Two people move a cargo drone by lifting its tail and rolling it on two small wheels. Each wheel needs an axle that stands out from one side of a flat bar.

Datum: the bar's face on the wheel side.
- Bar: aluminium, 8 mm thick, with a 10.2 mm hole.
- Behind it there is room for an M10 lock nut, 11.4 mm high.
- Wheel: plain bore of 12 mm, hub 40 mm long, turning freely with about 1 mm of end play. It must come off for replacement.
- The hub should run about 5 mm clear of the bar.
- Load: 330 N on each wheel with the cargo aboard, doubled over bumps; walking pace.
- Wet grass, mud, no regular greasing.
- Yearly need: 200.

Fixed at one end only, the axle bends most where the journal meets its collar. The wheel's load acts 20.5 mm from there: 330 N x 20.5 mm = 6.8 N m, or 41 MPa in an 11.9 mm journal, and twice that over bumps. Stainless 303 carries this, turns easily and needs no coating that the wheel would wear off.

It is turned from hexagon bar, 19 mm across flats. A 5 mm length of the hexagon stays as a collar. The M10 nut draws it against the bar, so the bending goes into a broad face rather than the thread, and a spanner can hold it. It also keeps the wheel off the bar.

The 21 mm stud passes the bar and the nut. A groove for a 12 mm circlip starts 47 mm from the bar, which leaves room for the hub, a 1 mm shim and 1 mm of play.

The model, in build123d:

```python
"""Wheel axle. Its hexagon collar is drawn against the wheel bar."""

from build123d import *

WHEEL_HUB = 40
AXLE_D = 12
AXLE_THREAD = 21
AXLE_COLLAR = (19, 5)
WHEEL_PLAY = 1


def turned(profile, axis=Axis.Z):
    """A round piece from its half section: (radius, z) about Z, or (x, radius) about X."""
    with BuildPart() as piece:
        with BuildSketch(Plane.XZ):
            Polygon(*profile, align=None)
        revolve(axis=axis)
    return piece.part


AXLE_R, AXLE_GROOVE, AXLE_SHIM_T = AXLE_D / 2 - 0.05, (1.1, 5.75), 1  # groove for a DIN 471 circlip: width, radius
AXLE_CLIP = AXLE_COLLAR[1] + WHEEL_HUB + WHEEL_PLAY + AXLE_SHIM_T
AXLE_END = AXLE_CLIP + 3
AXLE_STUD = [(4, -AXLE_THREAD), (5, 1 - AXLE_THREAD), (5, 0)]
AXLE_JOURNAL = [(AXLE_R - 0.5, AXLE_END), (AXLE_R, AXLE_END - 0.5), (AXLE_R, AXLE_COLLAR[1])]

width, r = AXLE_GROOVE
groove = [(AXLE_R, AXLE_CLIP), (r, AXLE_CLIP), (r, AXLE_CLIP + width), (AXLE_R, AXLE_CLIP + width)]
with BuildPart() as axle:
    add(turned([(0, -AXLE_THREAD), *AXLE_STUD, AXLE_JOURNAL[-1], *groove, *AXLE_JOURNAL[1::-1], (0, AXLE_END)]))
    with BuildSketch():
        RegularPolygon(AXLE_COLLAR[0] / 2, 6, major_radius=False)
    extrude(amount=AXLE_COLLAR[1])

result = axle.part
```
